A thin cover turns about a hip joint's axis and must be drawn forward, across an opening, whenever the joint lets it. Design what does that. Two a year.

Seen along the joint axis, with angles from the x axis:

- The cover carries a 4 mm peg, 22 mm from the axis. It travels from -13 to 51 degrees. Show it fitted with the peg at 20.6.
- A fixed 8 mm post stands at x 30, y 3.
- A 21 mm hub turns in the middle.
- Along the axis there is 4.5 mm between the cover and a bearing collar. The peg is 2.5 mm high.
- Torque on the cover toward the larger angle: at least 25 N mm at 51 degrees, at most 45 at -13.
- It moves whenever the wearer sits down or rises, in light grease.

With only 4.5 mm of height and a hub in the way, a torsion coil round the hub fits best. Wire of 0.7 mm at 0.9 pitch makes 3.66 turns in this position and stands 4.0 mm high. The coil's inside is 22.9 mm, which leaves almost 1 mm round the hub for the coil to tighten as it winds.

The torque must hardly change over 64 degrees, so the spring is already wound half a turn when the cover is fully forward. It then gives about 28 N mm, rising to 38 at the other end. The wire sees 32 x 38 / (π x 0.7³) = 1,130 MPa, which spring wire of this size bears.

Both legs are straight and leave the coil at a tangent. One lies low, against the peg. The other leaves at the top and reaches 29 mm to the post. Each ends level with the far side of its post, and needs no hook because the winding keeps it pressed on.

The part in build123d (millimetres):

```python
"""Hip shutter spring. Round the crank's hub, as fitted: it draws the shutter out with 28 to 38 N mm
z is 0 in the middle of the joint: the shutter, which is the cover, has its face at z 20.5, and the bearing collar begins at z 25."""

import math
from build123d import *

THIGH_LENGTH, SHANK_LENGTH, ANKLE_HEIGHT = 440, 430, 95
HIP_PLANE = 220
ANKLE_PLANE = 175
SHANK_LEAN = 11.5
THIGH_LEAN = 62
PELVIS_LEAN = 2
ANKLE_NEUTRAL = 50  # the ankle actuator's angle when the shank is square to the sole
JOINT_ANGLE = {"hip": 90 - THIGH_LEAN - PELVIS_LEAN, "knee": THIGH_LEAN + SHANK_LEAN, "ankle": ANKLE_NEUTRAL + SHANK_LEAN}
HOUSING_BACK = -8
TIE_AT = (30, 3)
TIE_D = 8
SCREW_AXIS, CRANK_RADIUS, CRANK_START, LINK_LENGTH = 42, 40, 50, 95
GUARD_HALF = 18.5
SHUTTER_GAP = 0.5
SHUTTER_CHEEK = 1.5
SHUTTER_HALF = GUARD_HALF + SHUTTER_GAP + SHUTTER_CHEEK
SHUTTER_OUT = 56
PEG_AT = 22
PEG_D = 4
SPRING_WIRE = 0.7
SPRING_R = 11.8
SPRING_PITCH = 0.9
SPRING_TURNS = 4
STOP_LOW = 19
BOARD_MIDDLE = 110
BOARD_T = 1.6
DRIVE_SIZE = (35, 30, 12)
RELIEF_AT = 42
RELIEF_HEIGHT = 8
MIDDLE = THIGH_LENGTH / 2
LINK_BACK = -17
THIGH_WALL = 3
CAST_WALL = 4
X, Y, Z = Vector(1, 0, 0), Vector(0, 1, 0), Vector(0, 0, 1)


def polar(radius, angle):
    return Vector(radius * math.cos(math.radians(angle)), radius * math.sin(math.radians(angle)))


def facing(point, way):
    return Plane(point, z_dir=way).location


def linkage(angle):
    """The trunnions' distance from the joint, and the link's slope."""
    pin = polar(CRANK_RADIUS, CRANK_START + angle)
    slope = math.asin((SCREW_AXIS - pin.Y) / LINK_LENGTH)
    return pin.X + LINK_LENGTH * math.cos(slope), math.degrees(slope)


PEG_ANGLE = math.degrees(math.asin((STOP_LOW - PEG_D / 2) / PEG_AT)) - SHUTTER_OUT


def spring_leg(centre, d, hand):
    """The angle at which a leg leaves the coil, and the leg's tip; it leaves with the clock (hand -1) or against it, and its outer side bears on a round post."""
    beside = SPRING_R + (d + SPRING_WIRE) / 2
    angle = math.degrees(math.atan2(centre.Y, centre.X) - hand * math.acos(beside / centre.length))
    return angle, polar(SPRING_R, angle) + polar(math.sqrt(centre.length ** 2 - beside ** 2) + d / 2, angle + 90 * hand)


def spring_legs(shutter):
    """The leg on the shutter's peg and the leg on the cheek tie, with the shutter at this angle; and the turns between them."""
    (start, moving), (end, fixed) = spring_leg(polar(PEG_AT, PEG_ANGLE + shutter), PEG_D, -1), spring_leg(Vector(TIE_AT), TIE_D, 1)
    turns, low = SPRING_TURNS + (end - start) / 360, SHUTTER_HALF + SPRING_WIRE / 2 + 0.1
    return start, turns, moving + Z * low, fixed + Z * (low + turns * SPRING_PITCH)


THIGH_WEB = LINK_BACK - THIGH_WALL
RIGHT, LEFT = 1, -1
SIDES = {RIGHT: "right", LEFT: "left"}


def leaning(angle):
    """A direction in the side view, so many degrees forward of straight up."""
    return Vector(math.sin(math.radians(angle)), 0, math.cos(math.radians(angle)))


def side_frame(origin, x_lean, y_lean):
    return Plane(origin, x_dir=leaning(x_lean), z_dir=leaning(x_lean).cross(leaning(y_lean))).location


def frame(origin, x_dir, z_dir):
    return Plane(origin, x_dir=x_dir, z_dir=z_dir).location


ANKLE = Vector(0, 0, ANKLE_HEIGHT)
KNEE = ANKLE + leaning(SHANK_LEAN) * SHANK_LENGTH
HIP = KNEE + leaning(-THIGH_LEAN) * THIGH_LENGTH


class Actuator:

    def __init__(self, side, joint):
        centre, plane, x_lean, y_lean, holder, output = {
            "hip": (HIP, HIP_PLANE, 180 - THIGH_LEAN, 90 - THIGH_LEAN, "thigh", None),
            "knee": (KNEE, HIP_PLANE, -THIGH_LEAN, 90 - THIGH_LEAN, "thigh", "shank"),
            "ankle": (ANKLE, ANKLE_PLANE, SHANK_LEAN, SHANK_LEAN - 90, "shank", "foot")}[joint]
        self.side, self.joint, self.name, self.angle = side, joint, f"{SIDES[side]} {joint}", JOINT_ANGLE[joint]
        self.body, self.output = f"{SIDES[side]} {holder}", f"{SIDES[side]} {output}" if output else "pelvis"
        self.outward = -side if joint == "knee" else side
        self.housing = side_frame(centre - Y * side * plane, x_lean, y_lean)
        self.crank = self.housing * Rot(0, 0, self.angle)
        self.shutter_angle = min(self.angle, SHUTTER_OUT)
        self.shutter = self.housing * Rot(0, 0, self.shutter_angle)
        self.reach, slope = linkage(self.angle)
        self.slide = self.housing * Pos(self.reach, SCREW_AXIS)
        self.link = self.slide * Rot(0, 0, slope)
        self.motor = self.housing * facing((0, SCREW_AXIS, 0), X)
        self.plate = self.housing * frame((BOARD_MIDDLE, HOUSING_BACK, 0), X, -Y)
        self.board = self.plate * Pos(0, 0, -DRIVE_SIZE[2] - BOARD_T)
        self.web = self.housing * frame((0, LINK_BACK - CAST_WALL if joint == "ankle" else THIGH_WEB, 0), X, -Y)
        self.hand = -1 if joint == "hip" else 1  # the side of the clamp on which the power cable runs
        self.relief = self.housing * Pos(MIDDLE if joint == "ankle" else RELIEF_AT, LINK_BACK + RELIEF_HEIGHT) * Rot(0, 90 - 90 * self.hand, 0)


ACTUATORS = [Actuator(side, joint) for side in SIDES for joint in JOINT_ANGLE]
HIPS = ACTUATORS[0::3]
shutter = HIPS[0].shutter_angle

start, turns, moving, fixed = spring_legs(shutter)
coil = Helix(SPRING_PITCH, turns * SPRING_PITCH, SPRING_R, (0, 0, moving.Z)).rotate(Axis.Z, start)
with BuildPart() as spring:
    with BuildSketch(Plane(coil @ 0, z_dir=coil % 0)):
        Circle(SPRING_WIRE / 2)
    sweep(path=coil, is_frenet=True)
    for end, tip in zip(spring.faces().filter_by(GeomType.PLANE).sort_by(Axis.Z), (moving, fixed)):
        extrude(end, (tip - end.center()).length, dir=tip - end.center())

result = spring.part
```
